A moulded shell lies on the flat deck of a robot's base and must be held down at the front, yet be free to slide as it swells and shrinks. I want a small part under the screw that makes this possible.

The deck's upper face is the datum. It has an M4 thread. The shell over it is 3 mm thick, with a slot 10.4 mm wide that lets it move 3 mm each way. The screw is an M4 x 10 button head, 7.6 mm across and 2.2 mm high. A lidar nearby looks out from 19 mm above the deck, so keep part and screw head under 15 mm.

The part takes the screw's whole clamping force, about 2 kN. It sits indoors, in damp air, and is wiped now and then. Quantity: 400 a year.

If the screw squeezed the shell, the shell could not slide. So the screw must clamp a metal shank that stands on the deck, and a flange must only keep the shell from lifting.

The shank is 10 mm across, which leaves 0.4 mm in the slot. It is 3.4 mm high, 0.4 mm more than the wall, and that is the play under the flange. The flange is 19.05 mm across and 2 mm thick, and reaches about 4.3 mm over each side of the slot. With the screw head on top the whole is 7.6 mm high, well under the lidar's view.

At 2 kN the shank's end face carries about 42 MPa, which 6061-T6 takes easily, and it does not rust. The bush is turned from 19.05 mm bar, so the flange needs no cut on its outside. A 4.5 mm bore clears the screw, and a 0.5 mm chamfer leads the shank into the slot.

The part in CadQuery (millimetres):

```python
"""Skirt bush."""

import cadquery as cq

WALL = 3
SLIDE_D, SLIDE_FLANGE, SLIDE_RIM, SLIDE_PLAY = 10, 19.05, 2, 0.4  # the flanged bush takes the screw's squeeze, and lets the shell slide on the deck
CLEAR = {3: 3.4, 4: 4.5, 5: 5.5, 6: 6.6, 8: 9}

LEAD_IN = 0.5
grip = WALL
screw = 4

b, r, o, neck = CLEAR[screw] / 2, SLIDE_D / 2, SLIDE_FLANGE / 2, grip + SLIDE_PLAY

result = (
    cq.Workplane("XZ")
    .polyline([(b, 0), (r - LEAD_IN, 0), (r, LEAD_IN), (r, neck), (o, neck), (o, neck + SLIDE_RIM), (b, neck + SLIDE_RIM)])
    .close()
    .revolve(360, (0, 0), (0, 1))
)
```
